We need a divider that hangs in a row of books and moves with a scissor linkage behind it. Measure x outward from the face on the side of the rack's middle, y forward (minus) from the rear face, and z from the shelf.

The linkage holds it at two points, both at x 9.5. One is a fixed rivet at z 171, with a 3.7 mm tail on a 5.2 mm shoulder. The other is a follower with a 6.4 mm neck, whose centre runs from z 52.9 when the rack is shut to 150.3 when it is open. The divider must stop the follower at the upper point. When shut, the end plate's edge must meet this piece at x 19.

The end plates' feet pass below, up to z 2.6. Files are 300 mm tall and want support above half height. The ends take the row's lean; this piece only keeps the books apart. Dry rooms, 60,000 a year.

With no weight to carry, the divider can be a light sheet on two rivets. It is 0.91 mm DC01, pierced, cut and bent once in a progressive die, then powder coated.

The upright runs from z 29, well clear of the feet, to z 178, above the middle of a 300 mm file. It is 96 mm deep with a wavy front edge.

The rear flange is 19 mm wide, so its edge meets the end plate where asked. The slot is 6.7 mm wide, which leaves the 6.4 mm neck 0.18 mm of play after coating. Its top is at z 153.5: the follower's centre at 150.3 plus its 3.2 mm radius, so the slot itself is the stop. Its bottom, at z 47.5, stays about 2 mm below the neck when the rack is shut.

The slot's edge lies 4.2 mm from the end of the bend, to keep the bending from pulling it out of shape. The rivet hole is 4 mm, for the 3.7 mm tail and the coat.

The part in FreeCAD (millimetres):

```python
"""Right divider."""

import math
import FreeCAD as App
import Part
from FreeCAD import Vector

SHEET = 0.91
BEND_R = 1.0
BEND = BEND_R + SHEET
PIVOT_Z = 171
SLOT_W = 6.7
TAIL_HOLE = 4  # with room for the coat
DIV_TOP, DIV_BOTTOM, DIV_DEPTH = 178, 29, 96
DIV_CROWN_R, DIV_WAIST_R, DIV_WAIST_Z, DIV_TOE_R = 45, 80, 60, 5
DIV_INSET, DIV_FLANGE_W = 9.5, 19
DIV_FLANGE_R = 4.5
DIV_SLOT = (47.5, 153.5)


def wave(top, depth, crown_r, waist_r, waist_z):
    """Centres of a front edge's two tangent arcs, and the point where they meet."""
    crown = Vector(0, crown_r - depth, top - crown_r)
    waist = Vector(0, crown.y - math.sqrt((crown_r + waist_r) ** 2 - (crown.z - waist_z) ** 2), waist_z)
    return crown, waist, crown + (waist - crown) * (crown_r / (crown_r + waist_r))


def divider_upright():
    """The flat part of a divider, in y and z."""
    crown, waist, turn = wave(DIV_TOP, DIV_DEPTH, DIV_CROWN_R, DIV_WAIST_R, DIV_WAIST_Z)
    toe = Vector(0, waist.y + math.sqrt(DIV_WAIST_R**2 - (waist.z - DIV_BOTTOM) ** 2), DIV_BOTTOM)
    crown_start = Vector(0, crown.y, DIV_TOP)
    outline = Part.Wire([
        Part.makeLine(toe, Vector(0, -BEND, DIV_BOTTOM)),
        Part.makeLine(Vector(0, -BEND, DIV_BOTTOM), Vector(0, -BEND, DIV_TOP)),
        Part.makeLine(Vector(0, -BEND, DIV_TOP), crown_start),
        Part.Arc(crown_start, crown - Vector(0, DIV_CROWN_R, 0), turn).toShape(),
        Part.Arc(turn, waist + Vector(0, DIV_WAIST_R, 0), toe).toShape(),
    ])
    plate = Part.Face(outline).extrude(Vector(SHEET, 0, 0))
    toe_middle = toe + Vector(SHEET / 2, 0, 0)
    toe_edge = min(plate.Edges, key=lambda e: (e.CenterOfMass - toe_middle).Length)
    return plate.makeFillet(DIV_TOE_R, [toe_edge])


def divider_flange():
    """The flat part of a divider's flange, in x (from the face toward the rack's middle) and z."""
    plate = Part.makeBox(
        DIV_FLANGE_W - BEND, SHEET, DIV_TOP - DIV_BOTTOM, Vector(BEND, -SHEET, DIV_BOTTOM)
    )
    corners = [
        e
        for e in plate.Edges
        if abs(e.CenterOfMass.x - DIV_FLANGE_W) < 1e-4 and abs(e.CenterOfMass.y + SHEET / 2) < 1e-4
    ]
    return plate.makeFillet(DIV_FLANGE_R, corners)


def bend_section():
    """A square bend about x = BEND, y = -BEND, in the quarter of -x and +y from there."""
    c = math.sqrt(0.5)
    outline = Part.Wire([
        Part.Arc(Vector(-BEND, 0, 0), Vector(-BEND * c, BEND * c, 0), Vector(0, BEND, 0)).toShape(),
        Part.makeLine(Vector(0, BEND, 0), Vector(0, BEND_R, 0)),
        Part.Arc(Vector(0, BEND_R, 0), Vector(-BEND_R * c, BEND_R * c, 0), Vector(-BEND_R, 0, 0)).toShape(),
        Part.makeLine(Vector(-BEND_R, 0, 0), Vector(-BEND, 0, 0)),
    ])
    return Part.Face(outline).translated(Vector(BEND, -BEND, DIV_BOTTOM))


inset = DIV_INSET
slot = DIV_SLOT

upright = divider_upright()
bend = bend_section().extrude(Vector(0, 0, DIV_TOP - DIV_BOTTOM))
pivot_hole = Part.makeCylinder(TAIL_HOLE / 2, SHEET, Vector(inset, 0, PIVOT_Z), Vector(0, -1, 0))

r = SLOT_W / 2
low_left = Vector(inset - r, 0, slot[0] + r)
low_right = Vector(inset + r, 0, slot[0] + r)
high_right = Vector(inset + r, 0, slot[1] - r)
high_left = Vector(inset - r, 0, slot[1] - r)
slot_outline = Part.Wire([
    Part.Arc(low_left, Vector(inset, 0, slot[0]), low_right).toShape(),
    Part.makeLine(low_right, high_right),
    Part.Arc(high_right, Vector(inset, 0, slot[1]), high_left).toShape(),
    Part.makeLine(high_left, low_left),
])
flange_slot = Part.Face(slot_outline).extrude(Vector(0, -SHEET, 0))
flange = divider_flange().cut(pivot_hole).cut(flange_slot)

result = upright.fuse(bend).fuse(flange).removeSplitter()
Part.show(result)
```
